The crank sits on a servo and moves the link that tilts a robot's two eyes together. The eyes copy the servo's angle only if the crank's radius equals that of the arm at the other end, which is 20 mm.

Datum: the servo's axis and the face of its horn. The horn is 20 mm across, with four M2.5 threads on a 14 mm circle; the link's pin lies in line with two of them. The link's face is 0.4 mm behind the horn's. Its pin is a steel shoulder screw, 3.96 mm in diameter, which leaves 2 mm between the link's face and the screw's head. The crank turns on that shoulder.

It swings 20° each way, all day, with up to 0.4 N m from the servo. Slack shows as jitter in the picture. One per robot, 100 a year, indoors.

At a 20 mm radius the servo's 0.4 N m becomes 20 N across the lever at its pin. That is little, so a flat lever will do: 1.5 mm 5052-H32, laser-cut.

The thickness follows from the pin. Of the 2 mm under its head, 0.4 mm is the step between link and horn, and 1.5 mm of sheet leaves 0.1 mm under the head, of which a hard coat 0.05 mm thick takes half. The step is open too, so the joint has about 0.45 mm of end play in all. That play runs along the pin and does not turn the eyes.

The pin's hole is reamed so that it measures 4 mm once coated. With a 3.96 mm shoulder that is 0.04 mm of slack, or about 0.1° at this radius. Bare aluminium would wear against steel, so the crank is hard anodised.

Two 2.7 mm holes take the horn's screws. The outline tapers from about 13 mm at the servo's axis to 10 mm at the tip, which leaves 3 mm of metal beyond the pin's hole. At the screw nearest the pin, 20 N × 13 mm over a section modulus of about 35 mm³ gives 7 MPa, so stiffness and wear decide here, not strength.

CAD program (build123d, mm):

```python
"""Eye crank."""

from build123d import *

SKIN = 1.5
CLEAR_M25 = 2.7
HORN_D = 20
HORN_BOLTS = 14
CRANK = 20
PIVOT_D = 4


def circle_of(diameter, angles):
    return [Rot(0, 0, a) * Pos(diameter / 2, 0) for a in angles]


HORN_HOLES = circle_of(HORN_BOLTS, (0, 180, 90, 270))


def rounded_polygon(points):
    """A sketch outline; a third number rounds that corner."""
    twice_area = sum(p[0] * q[1] - q[0] * p[1] for p, q in zip(points, [*points[1:], points[0]]))
    with BuildSketch() as sketch:
        Polygon(*[tuple(p[:2]) for p in (points if twice_area > 0 else points[::-1])], align=None)
        for x, y, *radius in points:
            if radius and radius[0]:
                fillet(sketch.vertices().sort_by_distance((x, y, 0))[0], radius[0])
    return sketch.sketch


def holes(places, diameter, reach=6):
    with Locations(*places):
        Hole(diameter / 2, reach)


with BuildPart() as part:
    with BuildSketch():
        add(rounded_polygon([(-HORN_D / 2 - 1, -7, 5), (CRANK + 5, -5, 4.5), (CRANK + 5, 5, 4.5), (-HORN_D / 2 - 1, 7, 5)]))
    extrude(amount=SKIN)
    holes(HORN_HOLES[:2], CLEAR_M25)
    holes([Pos(CRANK, 0)], PIVOT_D)

result = part.part
```
